We need the straight ground runner for a cargo drone's landing gear, 40 a year. Take the middle of its axis as datum, x along it, y up.

Two legs of 30 mm stainless 304 tube stand on it at x = ±210, leaning 12 degrees sideways. At x = ±402 on the axis it meets an upturned tip, a 30 mm tube of the same steel with a 1.5 mm wall, rising 26 degrees. All these joints are permanent.

Each leg presses down with 407 N. The ground may be a single stone under the middle. The drone stands in wet grass and mud, and water that gets in must get out again.

On a stone at mid-length the runner bends with 407 N x 210 mm = 85 N m. A 30 x 1.5 mm tube has a section modulus of 912 mm³, so it sees 94 MPa, under half the yield of stainless 304. That steel also welds directly to the legs and tips and needs no paint on wet ground.

The outside diameter and wall match the tips, so the two meet edge to edge. Each end is sawn at 13 degrees, half the tip's rise, which gives both tubes the same oval at the joint. The cuts cross the axis at x = ±402 and lean so that the underside is the longer side.

A 4 mm drain goes through the bottom wall at x = ±380, close to the ends, where water collects when the drone stands on a slope. The rest is plain tube: the legs are shaped to sit on it, so it needs no cuts there.

The part in CadQuery (millimetres):

```python
"""Skid."""

import math
import cadquery as cq

GEAR_D = 30
GEAR_WALL = 1.5
SKID_X = 402
TIP_ANGLE = 26
VENT_D = 4
DRAIN_X = 380
BOTH = (-1, 1)


def mitre(x, angle):
    """A saw cut through the axis at x, which moves on by tan(angle) for each millimetre of y."""
    return [(x + y * math.tan(math.radians(angle)), y) for y in (-GEAR_D, GEAR_D)]


def make_skid():
    tube = (
        cq.Workplane("YZ")
        .circle(GEAR_D / 2)
        .circle(GEAR_D / 2 - GEAR_WALL)
        .extrude(SKID_X + GEAR_D, both=True)
    )
    between_cuts = (
        cq.Workplane("XY")
        .polyline(mitre(SKID_X, -TIP_ANGLE / 2) + mitre(-SKID_X, TIP_ANGLE / 2)[::-1])
        .close()
        .extrude(GEAR_D, both=True)
    )
    # drains
    drains = (
        cq.Workplane("XZ", origin=(0, -GEAR_D / 2, 0))
        .pushPoints([(s * DRAIN_X, 0) for s in BOTH])
        .circle(VENT_D / 2)
        .extrude(-4)
    )
    return tube.intersect(between_cuts).cut(drains)


result = make_skid()
```
